Please design the detent spring for a locking bar on a laboratory instrument. Two per instrument, 6,000 a year.

The bar swings 36° about a cross axis; take that axis as datum, y rearward and z up. When the bar is locked, the underside of its steel strap lies at z 44, from y 50 to 66, with a 4.5 mm hole at y 58 for each spring. A fixed plastic nose, 5 mm round and 3 mm long, has its centre at y 43.8, z 12.4. Sideways it runs from the hole's centre line 3 mm toward the middle of the instrument.

The spring must snap behind the nose as the bar comes up and keep it from dropping. On release it travels down past the nose. The sample unit's own load never reaches it. The user pulls 86 mm from the axis and must not need more than 40 N in all. Ethanol and spills can get here.

A flat leaf can be both the spring and the catch. It is laser cut from 0.8 mm stainless 301 spring steel, which withstands ethanol uncoated, and bent without a die of its own.

An 18 mm foot with a 4.5 mm hole lies under the strap. From there a 15 mm wide leg drops to z 16, and a short toe turns rearward over the nose. The toe is the ramp on release, the leg the ramp on the way up. The bends have a 3.2 mm inside radius, four times the thickness.

On its arc the lower bend overlaps the nose by about 1.2 mm. With 28 mm of free leg the stiffness is 3 x 190,000 x 0.64 / 28³ = 17 N/mm, so each leaf presses with about 20 N. Bending stress is 1.5 x 190,000 x 0.8 x 1.2 / 28² = 350 MPa, moderate for spring-hard 301. Even if both forces opposed the swing fully, the hand would feel 40 x 47 / 86 = 22 N.

The model, in CadQuery:

```python
"""Lock leaf. The bar's swing axis, the brief's datum, lies at y 158, z 120 here; x is 0 on the screw hole's centre line."""

import cadquery as cq

STRAP_Z, LEAF_T, SCREW_Y = 164, 0.8, 216
WIDTH = 15


def strip(width, middle, t, r):
    """Bent sheet along a middle line in the YZ plane, with inside radius r at its left-hand bends."""
    points = [cq.Vector(y, z) for y, z in middle]
    ways = [(b - a).normalized() for a, b in zip(points, points[1:])]
    offsets = [
        (a + b).cross(cq.Vector(0, 0, t / 2)) * (1 / (1 + a.dot(b)))
        for a, b in zip(ways[:1] + ways, ways + ways[-1:])
    ]
    outer = [(p + o).toTuple()[:2] for p, o in zip(points, offsets)]
    inner = [(p - o).toTuple()[:2] for p, o in zip(points, offsets)]

    body = cq.Workplane("YZ").polyline(outer + inner[::-1]).close().extrude(width / 2, both=True)
    for corners, radius in ((outer[1:-1], r + t), (inner[1:-1], r)):
        for y, z in corners:
            body = body.edges(cq.selectors.NearestToPointSelector((0, y, z))).fillet(radius)
    return body


z = STRAP_Z - LEAF_T / 2
leaf = strip(WIDTH, [(223, z), (205, z), (202, 136), (206, 132.4)], LEAF_T, 4 * LEAF_T)
screw_hole = cq.Workplane("XY", origin=(0, SCREW_Y, z - 1)).circle(4.5 / 2).extrude(2)

result = leaf.cut(screw_hole)
```
